The drive wheels of a 41 kg indoor robot need a gripping surface on their rigid cores.

- Core: polycarbonate rim, 141 mm across and 24 mm wide, with a ridge 0.8 mm high round its middle.
- Rolling diameter 152.4 mm, which the gearing is based on.
- Runs on carpet, forwards and backwards, and is dragged sideways whenever the robot turns.
- One wheel may carry the whole 400 N of weight with 350 N of side push, and up to 16.6 N m of drive torque.
- It must not creep round the rim or come off it.
- 4,800 a year.

Grip and wear on carpet call for a tough elastomer. At 4,800 a year a second mould pays, so TPU is injected straight round the core, with no glue or stretching.

The drive torque puts 16.6 N m / 70.5 mm = 235 N on a bond of about 10,600 mm², or 0.02 MPa. Against side push, the tread also closes round the rim's ridge.

It is about 5 mm thick. The surface falls by 0.8 mm from the middle to each edge, which lets the mould open at the middle plane. Each half has 30 cross grooves, 4 mm wide and up to 1.7 mm deep. They run out through the side, so they release in the same direction. The two rows are offset by half a pitch, so that a groove on one side always stands beside a block on the other. A 2 mm band between the rows stays whole.

CAD program (CadQuery, mm):

```python
"""Wheel tread."""

import math
import cadquery as cq

IN = 25.4
WHEEL_R = 3 * IN
WHEEL_W = 24
WHEEL_RIM_R = 70.5
RIM_RIDGE = 0.8
TREAD_BLOCKS, TREAD_GROOVE_W, TREAD_GROOVE_DEPTH, TREAD_CROWN = 30, 4, 1.8, 0.8
DRAFT = 1


def lean(height, degrees=DRAFT):
    return height * math.tan(math.radians(degrees))


def rim_seat(r, width):
    """The outside of a wheel's rim, (r, z), with the ridge that keys the tread."""
    half = [(r + RIM_RIDGE, 0), (r + RIM_RIDGE - lean(1.5), 1.5), (r, 2.5), (r - lean(width / 2), width / 2)]
    return [(a, -z) for a, z in half[:0:-1]] + half


def make_wheel_tread():
    edge = WHEEL_R - TREAD_CROWN
    tread = (
        cq.Workplane("XZ")
        .polyline(rim_seat(WHEEL_RIM_R, WHEEL_W) + [(edge, WHEEL_W / 2), (WHEEL_R, 0), (edge, -WHEEL_W / 2)])
        .close()
        .revolve(360, (0, 0, 0), (0, 1, 0))
        .faces("<Z or >Z")
        .edges(cq.selectors.RadiusNthSelector(-1))
        .fillet(0.8)
    )
    spread = 2 * lean(WHEEL_W / 2)
    for way, stagger in ((1, 0), (-1, 180 / TREAD_BLOCKS)):
        groove = (
            cq.Workplane("XY", origin=(0, 0, way))
            .rect(2 * TREAD_GROOVE_DEPTH, TREAD_GROOVE_W)
            .workplane(offset=way * WHEEL_W / 2)
            .rect(2 * TREAD_GROOVE_DEPTH + spread, TREAD_GROOVE_W + spread)
            .loft(ruled=True)
            .val()
        )
        grooves = (
            cq.Workplane("XY")
            .polarArray(WHEEL_R, stagger, 360, TREAD_BLOCKS)
            .eachpoint(lambda loc: groove.moved(loc))
        )
        tread = tread.cut(grooves)
    return tread


result = make_wheel_tread()
```
